Four motor leads, each 6 mm thick, leave a robot's hollow elbow casting through a round opening 42 mm across. A split rubber insert that fits a 25 mm hole in a 2 mm plate grips and seals them; the part wanted here holds that insert in the middle of the opening, on a flat boss 75 mm across with six M4 threads on a 58 mm circle. It is bedded on the boss in liquid gasket, and must keep dust and splashes out to IP54 and take an occasional pull on the leads; 300 are wanted each year.

All this needs is a flat disc with a hole, so it is laser cut from 2 mm mild steel, tumbled to take the edge off where rubber sits, and powder coated.

The disc is 70 mm across and stays inside the boss. It covers the 42 mm opening with a land 14 mm wide, and the screws run through that land, 8 mm outside the opening. The gasket therefore has metal on both sides of every screw.

Six screws on 58 mm stand 29 mm apart, close enough for thin sheet to press evenly between them. The 25 mm hole is in the middle, so the leads come out clear of the casting's edge.

The part in CadQuery (millimetres):

```python
"""Gland plate."""

import cadquery as cq

CLEAR = {4: 4.5}

GLAND_D = 70
GLAND_HOLE = 25
GLAND_T = 2

result = (
    cq.Workplane("XY")
    .circle(GLAND_D / 2)
    .circle(GLAND_HOLE / 2)
    .extrude(GLAND_T)
    .polarArray(58 / 2, 30, 360, 6)
    .circle(CLEAR[4] / 2)
    .cutThruAll()
)
```
